Background: each side of a drone's landing gear has two legs joined by a rail. This fitting joins one leg to the rail's end. Datum: where the two axes cross, at 90°.

- The leg is a 40 mm tube that runs straight through.
- The rail is a 40 mm tube whose end stops 23.5 mm from the leg's axis.
- Both are cross-drilled for M5 bolts, parallel to each other and square to both tubes: one at the datum, one 55 mm along the rail.
- A flat lifting plate is clamped under both bolts on one side and must touch the fitting at both.
- A sling hooks into that plate 42 mm along the rail and 38 mm below it. It pulls up to 1,000 N in a jerk, about 730 N of it down the leg.
- Mud, hard landings, pesticide; 480 a year.

With no welding on the tubes, two sockets at right angles do the job, and moulding them in glass-filled nylon takes the knocks of landing.

The leg barrel is 47 mm in diameter and 90 mm long. Its bore is cored from both ends, so it is narrowest, 40.25 mm, in the middle, where the bolt is. The wall there is 3.4 mm. The rail barrel reaches 78 mm from the datum, and its bore opens toward the mouth by 0.6° a side so that the core draws.

The rail barrel is 46 mm in diameter, 1 mm less than the other. Small 10 mm bosses at its bolt bring the seat back to 23.5 mm from the axis, level with the leg barrel, so the flat plate touches at both bolts.

The hook point lies nearer the rail bolt, which takes at most 730 × 42 / 55 = 557 N. The plate pulls on one end of the bolt only, 25 mm from the rail's axis, and the walls' middles lie 22 mm to each side of it. So the near wall takes 557 × 47 / 44 = 595 N, and the far one only steadies the bolt. On a 5 mm bolt and 3 mm of wall and boss, that is about 40 MPa of bearing even if the tube inside took none, well under the 100 MPa or so that damp glass-filled nylon stands.

The model, in build123d:

```python
"""Rail tee."""

import math
from functools import cache
from build123d import *

UP = (0, 0, 1)
PLUS_X = (1, 0, 0)
MINUS_X = (-1, 0, 0)
PLUS_Y = (0, 1, 0)
ON_BASE = (Align.CENTER, Align.CENTER, Align.MIN)
CLEAR = {3: 3.4, 4: 4.5, 5: 5.5, 6: 6.6, 8: 9}
DRAFT = 1
CORE_DRAFT = 0.6
LEG_D = 40
FITTING_D = 47
FITTING_BORE = 40.25
TEE_L = 90
TEE_REACH = 78
RAIL_BOLT = 55


def rod(at, way, d, length, mode=Mode.ADD):
    with Locations(Plane(at, z_dir=way)):
        Cylinder(d / 2, length, align=ON_BASE, mode=mode)


def holes(places, way, d, depth):
    with Locations(*[Plane(at, z_dir=way) for at in places]):
        Cylinder(d / 2, depth, align=ON_BASE, mode=Mode.SUBTRACT)


def turned(profile, plane=Plane.XY, mode=Mode.ADD):
    """A half section of (radius, height), revolved about the plane's z."""
    with BuildPart() as body:
        with BuildSketch(Plane.XZ):
            Polygon(*profile, align=None)
        revolve(axis=Axis.Z)
    add(plane.location * body.part, mode=mode)


def lean(height, degrees=DRAFT):
    return abs(height) * math.tan(math.radians(degrees))


def cone(at, way, d, length, degrees=DRAFT, mode=Mode.ADD):
    """A boss or cored hole, d across at its start, narrowing by its draft."""
    with Locations(Plane(at, z_dir=way)):
        Cone(d / 2, d / 2 - lean(length, degrees), length, align=ON_BASE, mode=mode)


def leg_bolt_holes(z, way=PLUS_Y, x=0):
    holes([Vector(x, 0, z) - Vector(way) * LEG_D], way, CLEAR[5], 2 * LEG_D)


def waisted_bore(way, d, half):
    """Cored from both ends, and narrowest in the middle."""
    mouth = d / 2 + lean(half, CORE_DRAFT)
    turned([(0, -half), (mouth, -half), (d / 2, 0), (mouth, half), (0, half)], Plane((0, 0, 0), z_dir=way), Mode.SUBTRACT)


@cache
def make_rail_tee():
    r = FITTING_D / 2
    with BuildPart() as part:
        rod((0, 0, 0), PLUS_X, FITTING_D - 1, TEE_REACH)
        for side in (1, -1):
            cone((RAIL_BOLT, side * r, 0), (0, -side, 0), 10, 3, -DRAFT)
        cone((TEE_REACH, 0, 0), MINUS_X, FITTING_BORE + 2 * lean(TEE_REACH - r, CORE_DRAFT), TEE_REACH, CORE_DRAFT, Mode.SUBTRACT)
        turned([(0, -TEE_L / 2), (r - 1, -TEE_L / 2), (r, 3 - TEE_L / 2), (r, TEE_L / 2 - 3), (r - 1, TEE_L / 2), (0, TEE_L / 2)])
        waisted_bore(UP, FITTING_BORE, TEE_L / 2)
        leg_bolt_holes(0)
        leg_bolt_holes(0, x=RAIL_BOLT)
    return part.part


result = make_rail_tee()
```
